This part stands one side of a 108 kg drone on rough ground, from two upright sockets of 22.5 mm bore, 231 mm out from the centre and 310 mm ahead of and behind it, which reach from 592 to 690 mm above the ground and have an M5 bolt across them, fore and aft, at 604 mm. The stance must be at least 0.8 m each way, and 298 mm up, at 352 mm out and 411 mm fore and aft, clamps for a 22.2 mm tube join a cross brace to it, each with 5.2 mm pegs that enter it from front and rear, square to leg and brace; folded arms hang more than 580 mm from the centre, within 100 mm of lines at 0° and ±60° to the side, and must stay clear. So must the battery baskets, whose nearest corners, 268 mm out and 321 mm fore and aft, hang down to 454 mm above the ground. Each socket carries 270 N standing, and allow three times that on landing; 400 a year.

Sockets and clamps both call for a 22.2 mm tube, so I bend legs and runner from one length of 6061, with no joint near the ground. Every bend has the same 50 mm radius, so one die makes all eight. It stretches the tube's outside by 22%, which would crack T6, so the tube is bent as T4 and then aged to T6.

The legs drop straight from the sockets, then splay to 486 mm out and 522 mm fore and aft, which passes between the folded arms and clears the baskets' corners by 4 mm. A landing load of 800 N acts 332 mm from the socket's axis: 265 N m at the upper bend. With a 3 mm wall (772 mm³) that is 344 MPa for a leg alone, past yield, so it relies on the brace and on the runner that ties both legs. Hard landings remain the part's limit.

The middle of the runner rises 40 mm, so it rests on its two ends and doesn't rock on a hump. The holes for bolt and pegs run roughly fore and aft, where the sideways bending stress is least. Powder coat protects the outside.

The part in CadQuery (millimetres):

```python
"""Skid."""

import math
import cadquery as cq

ARM_Z = 670
CLEAR = {3: 3.4, 4: 4.5, 5: 5.5, 6: 6.6}  # clearance holes
SKID_D, SKID_BEND_R = 22.225, 50
SKID_WALL = 3
SKID_X, SKID_Y, SKID_LEAN = 486, 522, 25
SKID_JOG_Y, SKID_JOG_RISE = (208, 140), 44
LEG_AT, LEG_TOP, LEG_BOLT_H = (231, -310), 20, -66
BRACE_Z = 298
PEG_HOLE = 5.5


def rod(start, way, d, length):
    """A cylinder from start along way: the room of a hole."""
    return cq.Solid.makeCylinder(d / 2, length, cq.Vector(start), cq.Vector(way))


LEAN = math.radians(SKID_LEAN)
KNEE_Z = SKID_D / 2 + (SKID_X - LEG_AT[0]) / math.tan(LEAN)
SKID_NORMAL = cq.Vector(math.cos(LEAN), 0, math.sin(LEAN))
SKID_CORNER, KNEE = cq.Vector(SKID_X, -SKID_Y, SKID_D / 2), cq.Vector(*LEG_AT, KNEE_Z)
LEG_WAY = (KNEE - SKID_CORNER).normalized()
BRACE_AT = SKID_CORNER + LEG_WAY * ((BRACE_Z - SKID_D / 2) / LEG_WAY.z)


def skid_points():
    raised = cq.Vector(
        SKID_X - SKID_JOG_RISE * math.sin(LEAN), -SKID_JOG_Y[1], SKID_D / 2 + SKID_JOG_RISE * math.cos(LEAN)
    )
    half = [
        cq.Vector(*LEG_AT, ARM_Z + LEG_TOP),
        KNEE,
        SKID_CORNER,
        cq.Vector(SKID_X, -SKID_JOG_Y[0], SKID_D / 2),
        raised,
    ]
    return [*half, *[cq.Vector(p.x, -p.y, p.z) for p in half[::-1]]]


def bent_tube(points, wall):
    path = cq.Wire.makePolygon(points).fillet(SKID_BEND_R)
    return (
        cq.Workplane(cq.Plane(origin=points[0], normal=points[1] - points[0]))
        .circle(SKID_D / 2)
        .circle(SKID_D / 2 - wall)
        .sweep(path)
    )


def peg_holes(mirrors):
    """Start and way of the cross holes that a clamp's pegs enter."""
    start, way = BRACE_AT + SKID_NORMAL.cross(LEG_WAY) * (SKID_D / 2), LEG_WAY.cross(SKID_NORMAL)
    return [[(sx * v.x, sy * v.y, v.z) for v in (start, way)] for sx, sy in mirrors]


SKID_PEGS = peg_holes([(1, 1), (1, -1)])

skid = bent_tube(skid_points(), SKID_WALL)
for start, way in SKID_PEGS:
    skid = skid.cut(cq.Workplane(obj=rod(start, way, PEG_HOLE, SKID_D)))
for s in (1, -1):
    bolt_start = (LEG_AT[0], s * LEG_AT[1] - SKID_D, ARM_Z + LEG_BOLT_H)
    skid = skid.cut(cq.Workplane(obj=rod(bolt_start, (0, 1, 0), CLEAR[5], 2 * SKID_D)))

result = skid
```
